One of these on each side carries and guides the wooden drawer of a small side table. The table needs two, so 400 a year, and a single pattern for left and right would save a set-up. Heights are from the plane that the drawer slides on, widths from the inner face of the apron beside it, lengths from the apron's middle.

- The apron has a groove 5 mm deep, from 0.1 mm below the sliding plane to 7.1 mm above it, along its whole 436 mm.
- The drawer's side is 10 mm thick, with its outer face at 11.5 mm.
- In front, a cross rail 10 mm thick has its upper face in the sliding plane. It reaches back to 167 mm from the middle.
- The drawer weighs up to 30 N loaded, and must slide by hand for years without rattling sideways.
- It is put back in from the front after cleaning, by people who can't see the runners.

Wear and free sliding decide the material: maple, hard and close-grained, waxed on its running faces. At 15 N a side, strength is no issue.

Ledge, side guide and tongue are one L-shaped strip, routed from a planed blank. The guide is 10.8 mm wide, which leaves 0.7 mm of play beside the drawer. It stands 7 mm above the ledge, and the same 7 mm carries on into the apron's groove as a 4.5 mm tongue, so one height serves both.

The ledge reaches 12 mm beyond the guide, under the full thickness of the drawer's side. It is 334 mm long and butts on the cross rail. The guide is 430 mm long and runs on over that rail, so the drawer is guided almost from the posts. Chamfers of 3 mm at its ends lead the drawer in. Both ends are alike, so turning the piece round makes it fit the other side.

CAD program (CadQuery, mm):

```python
"""Runner. Ledge, side guide and tongue in one. It bears on the apron at x = 0; the drawer runs on z = 0.
The ledge butts on the cross rail, and the guide runs on over it."""

import cadquery as cq

FRAME_W = 368
FRAME_L = 494
POST = 29
BOARD, SETBACK = 18, 2  # aprons and drawer front
PLAY = 0.5
GUIDE_PLAY = 0.7
SPAN_L = FRAME_L - 2 * POST
FACE_X, FACE_Y = FRAME_W / 2 - SETBACK, FRAME_L / 2 - SETBACK
GROOVE = 5  # depth in the apron, for the tongue
INSIDE_W = 285
SIDE_T = 10
BOX_W = INSIDE_W + 2 * SIDE_T
LEAD_IN = 3  # at the guide's ends
RAIL_W = 60
INNER_X, INNER_Y = FACE_X - BOARD, FACE_Y - BOARD
LEDGE_W, LEDGE_T, LEDGE_L = 12, 7, 2 * (INNER_Y - RAIL_W)
GUIDE_W, GUIDE_L = INNER_X - BOX_W / 2 - GUIDE_PLAY, SPAN_L - 6

ledge = cq.Workplane("XY", origin=(-GUIDE_W - LEDGE_W, 0, -LEDGE_T)).box(
    GUIDE_W + LEDGE_W, LEDGE_L, LEDGE_T, centered=(False, True, False)
)

runner = (
    cq.Workplane("XY", origin=(-GUIDE_W, 0, 0))
    .box(GUIDE_W + GROOVE - PLAY, GUIDE_L, LEDGE_T, centered=(False, True, False))
    .faces("<X")
    .edges("|Z")
    .chamfer(LEAD_IN)
    .union(ledge)
)

result = runner
```
